An emergency stop button needs a mount on a vehicle's 12 mm steel wall, so that the whole button comes off from outside. The wall has a 62 mm hole and, centred on it, four M5 threads on an 82 mm square. The button fits a standard 30.5 mm panel hole and is clamped by a nut 44 mm across corners; its cap is 100 mm across and stands clear of the wall. People strike it with the palm, and oil and metal dust reach it. Demand is 120 a year.

A flat square plate is enough, because everything it holds is clamped through it. It is laser-cut from 3 mm S235 and powder-coated against oil and dust.

The side is 100 mm. That covers the 62 mm hole with 19 mm of overlap all round, so a palm's blow goes into the wall and not into the screws. Between the button's 30.5 mm hole and the wall's hole only about 16 mm of plate is unsupported, and the nut stiffens part of it.

Four 5.5 mm holes match the M5 threads. They lie 58 mm from the middle, outside the cap's 50 mm radius. With a 9.5 mm screw head, 3 mm stays free beside the cap, so a straight key reaches every screw with the button in place. The corners are rounded by 8 mm to spare hands and the coating.

CAD program (CadQuery, mm):

```python
"""Button plate."""

import cadquery as cq


def grid(a, b, x=0, y=0):
    """The corners of a rectangle a by b about x, y."""
    return [(x + i * a / 2, y + j * b / 2) for i, j in ((-1, -1), (1, -1), (1, 1), (-1, 1))]


CLEAR = {3: 3.4, 4: 4.5, 5: 5.5, 6: 6.6, 8: 9, 10: 11, 12: 13.5, 16: 17.5}
STOP_PLATE = 100
STOP_PLATE_T = 3
STOP_SCREWS = grid(82, 82)
DOME_HOLE = 30.5

plate = (
    cq.Workplane("XY")
    .rect(STOP_PLATE, STOP_PLATE)
    .extrude(STOP_PLATE_T)
    .edges("|Z")
    .fillet(8)
)
plate = plate.cut(cq.Workplane("XY").circle(DOME_HOLE / 2).extrude(STOP_PLATE_T))
plate = plate.cut(
    cq.Workplane("XY").pushPoints(STOP_SCREWS).circle(CLEAR[5] / 2).extrude(STOP_PLATE_T)
)

result = plate
```
